An oven's door turns on two short pins, one at its top and one at its bottom, 600 a year in all. Each is put in from outside once the door stands between its brackets. Count outward from the face of the steel block in the door's corner.

- Block: bore of 8, 5 deep, then an M6 thread to a depth of 18.
- Going outward: door sheet to 1, hole 8.5; a loose washer 1.6 thick; then a bronze bush, bore 8, 6 long, pressed in the bracket. The bracket's outer face is at 8.6 below and 9 above, where there is 0.4 of play.
- Side force with someone leaning on the door: 290 N at the bush. The washer takes the weight.
- The pin must stay in the door and turn in the bush.
- Indoors, wiped clean. Nothing may catch a sleeve.

The side force must not reach the thread. At the bush's middle it acts up to 6 mm from the block. On the thread's relief, 4.5 across, that would give 290 × 6 / 8.95 = 194 MPa, near yield for 304. So the 8 mm journal goes on into the block for 5 mm and seats on a shoulder; it sees only 35 MPa, and the M6 thread just holds it in. The thread is set with threadlocker, or the door's swing could unscrew the pin.

The journal is 14 long and turned to 7.94, which gives 0.06 of running play. Its end is flush with the upper bracket and stands 0.4 out of the lower. A head would catch, so the end has only a screwdriver slot, 2 × 1.2, and a small chamfer.

304 bar needs no coating, which would wear off. Journal, shoulder and thread are turned in one chucking, so they run true to each other.

CAD program (OpenSCAD, mm):

```openscad
// Hinge pin. Its origin is on the shoulder, 5 inside the block's face, and z runs into the door.

$fn = 96;

RUNNING = 0.06;
LEAD = 0.5;    // chamfer on turned ends
RELIEF = 2;    // width of a thread's relief, in pitches
PIN_D = 8;
PIN_JOURNAL = 14;
PIN_THREAD = 6;
PIN_TAIL = 11;
PIN_SLOT = [2, 1.2];    // width, depth
pitch = 1;
eps = 0.01;

// Profile of a male thread, from the relief at its shoulder to the chamfer at its end.
function screwed_end(d, pitch, shoulder, end) =
    let (root = d / 2 - 0.75 * pitch)
    [
        [root, shoulder],
        [root, shoulder + RELIEF * pitch],
        [d / 2, shoulder + RELIEF * pitch],
        [d / 2, end - 0.75 * pitch],
        [root, end]
    ];

r = (PIN_D - RUNNING) / 2;
top = -PIN_JOURNAL;

difference() {
    rotate_extrude()
        polygon(concat(
            [[0, top], [r - LEAD, top], [r, top + LEAD], [r, 0]],
            screwed_end(PIN_THREAD, pitch, 0, PIN_TAIL),
            [[0, PIN_TAIL]]
        ));

    // Screwdriver slot
    translate([-PIN_D / 2, -PIN_SLOT[0] / 2, top - eps])
        cube([PIN_D, PIN_SLOT[0], PIN_SLOT[1] + eps]);
}
```
